Three of these stand in a row in a multistage pump. Each encloses a 95 mm wheel and is the pressure wall to the next stage. Measure forward from the plane on which the next wheel's sealing ring lies.

- **Front neighbour:** register 106.72 mm diameter, with a flat shoulder out to 108 mm at 22 mm.
- **Rear neighbour:** mouth 108 mm outside and 106.8 mm inside, 4 mm deep, its face at 4 mm.
- **Sealing ring:** 44 mm outside, floating 0.5 mm each way round a 36 mm turning neck.
- **Guide vanes:** six, inside, from 21 to 48 mm radius, needing a flat wall. A 97 mm plate covers them, and water turns round its edge.
- **Room:** 110 mm circle between tie sleeves.
- **Loads:** 0.1 MPa between stages, up to 0.3 MPa inward on the side wall, at most 12.1 kN endwise from screws and water.
- **Water:** clean, 60 °C, no rust.
- **Quantity:** 60,000 a year.

At 60,000 a year a press tool pays, so the cup is drawn from 1.2 mm 304. Its floor divides two pressures and therefore has only one hole, in the middle. That hole is 38 mm: it clears the turning neck by 1 mm all round, and the sealing ring still overlaps its edge by 2.5 mm when it has floated fully to one side.

A drawn rim is not true enough to line up a stack, so both joints are turned. At the back is a register of 106.72 mm with a flat shoulder, and at the mouth a recess of 106.8 mm. The radial play is 0.04 mm, and shoulder to mouth measures 18 mm, the pitch of the stages.

Turning thins the wall. The register is 0.56 mm thick and alone would see 0.3 × 53.4 / 0.56 = 29 MPa. The 0.6 mm lip at the mouth takes the endwise load at 12,100 / 202 = 60 MPa. Both are low for 304.

The bore of 105.6 mm leaves 4.3 mm round the plate for the water to turn.

The part in FreeCAD (millimetres):

```python
"""Stage cup. The next wheel's sealing ring lies on the plane z = 0, and forward is -Z."""

import math

import FreeCAD as App
import Part
from FreeCAD import Vector

PITCH = 18
CUP_R, CUP_T, CUP_CORNER, CUP_HOLE = 54, 1.2, 3, 38
LAP, RECESS_R, REGISTER_R = 4, 53.4, 53.36  # the turned joint between two stages


def revolved(wire):
    """The solid of a closed half section, turned about Z."""
    return Part.Face(wire).revolve(Vector(0, 0, 0), Vector(0, 0, 1), 360)


def section(*points):
    """A half section of (radius, z) corners, to be revolved."""
    corners = [Vector(r, 0, z) for r, z in points]
    return Part.makePolygon(corners + corners[:1])


def sheet_section(hole, radius, depth, thickness, corner):
    """The half section of a pressing: a pierced top and a wall, with a radius at the corner."""

    def bend(r):
        """The ends and the middle of the corner arc on one face of the sheet."""
        x, z, d = radius - corner, -corner, r * math.sqrt(0.5)
        return Vector(x, 0, z + r), Vector(x + d, 0, z + d), Vector(x + r, 0, z)

    outer = bend(corner)
    inner = bend(corner - thickness)
    top_out = Vector(hole / 2, 0, 0)
    top_in = Vector(hole / 2, 0, -thickness)
    rim_out = Vector(radius, 0, -depth)
    rim_in = Vector(radius - thickness, 0, -depth)
    curves = [
        Part.LineSegment(top_out, outer[0]),
        Part.Arc(*outer),
        Part.LineSegment(outer[2], rim_out),
        Part.LineSegment(rim_out, rim_in),
        Part.LineSegment(rim_in, inner[2]),
        Part.Arc(inner[2], inner[1], inner[0]),
        Part.LineSegment(inner[0], top_in),
        Part.LineSegment(top_in, top_out),
    ]
    return Part.Wire([c.toShape() for c in curves])


def cup_shell(depth=PITCH + LAP, thickness=CUP_T, corner=CUP_CORNER):
    return revolved(sheet_section(CUP_HOLE, CUP_R, depth, thickness, corner))


REGISTER = [(REGISTER_R, 0), (REGISTER_R, -LAP), (CUP_R + 1, -LAP), (CUP_R + 1, 0)]
RECESS = [(RECESS_R, -PITCH - LAP), (RECESS_R, -PITCH), (0, -PITCH), (0, -PITCH - LAP)]

cup = cup_shell()
cup = cup.cut(revolved(section(*REGISTER)))
cup = cup.cut(revolved(section(*RECESS)))

result = cup.removeSplitter()
Part.show(result)
```
